This cover closes one end of a vacuum ball valve's body and carries the pipe flange. Sizes count from its joint face and the pipe's axis.

Neighbours:
- The body's flat end, with an O-ring lying between 64.65 and 71.6 mm diameter. A soft seat ring presses on the cover between 59.7 and 64.65 mm.
- Four 11.11 mm bolts on a 67.4 mm square, 95.25 mm long under the head. They clamp two covers and a 57.5 mm body, and need 15.2 mm for the nut. Heads have 19 mm collars; nuts are 19 mm across flats.
- A flange neck, 50.7 mm outside, whose end stands 15 mm from the joint face. The joint must be vacuum-tight, with no crevice toward the vacuum.
- An operator's bracket passes over the cover, 48.5 mm above the axis.

The gas passage should match the ball's 38.1 mm port. The alloy must be readable from outside. It sees damp, mildly acid exhaust and bakes at 150 °C. We need 2,000 a year.

2,000 covers a year pay for a wax die, so this is an investment casting in 316L, turned on both sides, drilled, and milled flat on top.

The plate is 11.2 mm thick. Two plates, the body and the nut add up to 95.1 mm, just inside the bolt's 95.25 mm.

A 70 mm hub rises to 18 mm. Its socket, 50.8 mm across and 3 mm deep, centres the neck with 0.1 mm of play and leaves 9.6 mm of wall. The socket's floor reaches in to the 38.1 mm port, so the neck can be welded to it from inside. The hub cannot be much larger: the nuts' corners come within 36.7 mm of the axis, and the hub's root fillet ends at 36 mm.

The joint face is one plain turned plane, so it seals wherever ring and seat touch it. The outline follows the bolts in lobes. The flat top, 44.7 mm above the axis, clears the bracket. A raised tablet has a sunk panel for the alloy's mark.

CAD program (CadQuery, mm):

```python
"""End cap."""

import math

import cadquery as cq

PORT_D = 38.1
BOLT_SQUARE, BOLT_HOLE_D = 67.4, 12
LOBE_R, WAIST, WAIST_BLEND = 11.8, 79, 10
AXIS_H = BOLT_SQUARE / 2 + LOBE_R
CAST_ROUND, SEAM = 1, 0.5
SKIN_EDGE = 0.4
CAP_T, CAP_TOP = 11.2, 44.7
HUB_D, HUB_TOP = 70, 18
TABLET_W, TABLET_TOP = 19, 16
PANEL_W, PANEL_H, PANEL_Y, PANEL_DEPTH = 15, 5.5, 39.5, 0.5
SOCKET_FLOOR = 15
SOCKET_D = 50.8


def lobed_outline():
    """The square with a lobe round each bolt. The caps have a straight top edge."""
    bolt, side = BOLT_SQUARE / 2, WAIST / 2
    # From a lobe's centre to the centre of the blend beside it
    rise = side + WAIST_BLEND - bolt
    run = math.sqrt((LOBE_R + WAIST_BLEND) ** 2 - rise**2)
    k = LOBE_R / (LOBE_R + WAIST_BLEND)
    flat = bolt - run  # half the straight part of a side
    near, far = bolt - k * run, bolt + k * rise  # where lobe and blend meet
    return (
        cq.Workplane("XY")
        .moveTo(-bolt, AXIS_H)
        .lineTo(bolt, AXIS_H)
        .tangentArcPoint((far, near), relative=False)
        .tangentArcPoint((side, flat), relative=False)
        .lineTo(side, -flat)
        .tangentArcPoint((far, -near), relative=False)
        .tangentArcPoint((near, -far), relative=False)
        .tangentArcPoint((flat, -side), relative=False)
        .lineTo(-flat, -side)
        .tangentArcPoint((-near, -far), relative=False)
        .tangentArcPoint((-far, -near), relative=False)
        .tangentArcPoint((-side, -flat), relative=False)
        .lineTo(-side, flat)
        .tangentArcPoint((-far, near), relative=False)
        .tangentArcPoint((-bolt, AXIS_H), relative=False)
        .close()
    )


def tablet_bar(plate_w, plate_t, length):
    """The cap's tablet, with so much of the plate that it stands on, from the axis up to length."""
    return (
        cq.Workplane("XZ")
        .polyline(
            [
                (-plate_w / 2, CAP_T - plate_t),
                (plate_w / 2, CAP_T - plate_t),
                (plate_w / 2, CAP_T),
                (TABLET_W / 2, CAP_T),
                (TABLET_W / 2, TABLET_TOP),
                (-TABLET_W / 2, TABLET_TOP),
                (-TABLET_W / 2, CAP_T),
                (-plate_w / 2, CAP_T),
            ]
        )
        .close()
        .extrude(-length)
        .edges("|Y")
        .filter(lambda e: abs(abs(e.Center().x) - TABLET_W / 2) < 0.01)
        .fillet(CAST_ROUND)
    )


def cap_casting():
    """The cap before its socket and holes are cut."""
    plate = (
        lobed_outline()
        .extrude(CAP_T)
        .faces(">Z")
        .edges()
        .fillet(CAST_ROUND)
        .faces("<Z")
        .edges()
        .chamfer(SEAM)
    )

    # Tablet from the hub to the top edge, with a sunk panel for the alloy's mark
    tablet = tablet_bar(TABLET_W + 3 * CAST_ROUND, CAP_T / 2, AXIS_H)
    panel = (
        cq.Workplane("XY", origin=(0, PANEL_Y, TABLET_TOP))
        .box(PANEL_W, PANEL_H, 2 * PANEL_DEPTH)
        .edges("|Z")
        .fillet(CAST_ROUND)
    )

    hub = (
        cq.Workplane("XZ")
        .lineTo(HUB_D / 2 + 2 * CAST_ROUND, 0)
        .lineTo(HUB_D / 2 + 2 * CAST_ROUND, CAP_T)
        .lineTo(HUB_D / 2 + CAST_ROUND, CAP_T)
        .tangentArcPoint((HUB_D / 2, CAP_T + CAST_ROUND), relative=False)
        .lineTo(HUB_D / 2, HUB_TOP)
        .lineTo(0, HUB_TOP)
        .close()
        .revolve(360, (0, 0, 0), (0, 1, 0))
    )
    return (
        plate.union(tablet)
        .cut(panel)
        .union(hub)
        .faces(">Z")
        .workplane(origin=(0, 0, 0))
        .hole(PORT_D)
    )


cap = (
    cap_casting()
    .faces(">Z")
    .edges(cq.selectors.RadiusNthSelector(-1))
    .chamfer(SKIN_EDGE)
)

# the top is milled flat, and its edges are broken
milled = tablet_bar(2 * AXIS_H, CAP_T, CAP_TOP).faces(">Y").edges().chamfer(SKIN_EDGE)
cutter = (
    cq.Workplane("XY", origin=(0, CAP_TOP - SKIN_EDGE, 0))
    .box(2 * AXIS_H, LOBE_R, 2 * HUB_TOP, centered=(True, False, True))
    .cut(milled)
)

result = (
    cap.cut(cutter)
    .faces(">Z")
    .workplane(origin=(0, 0, 0))
    .hole(SOCKET_D, HUB_TOP - SOCKET_FLOOR)
    .rarray(BOLT_SQUARE, BOLT_SQUARE, 2, 2)
    .hole(BOLT_HOLE_D)
)
```
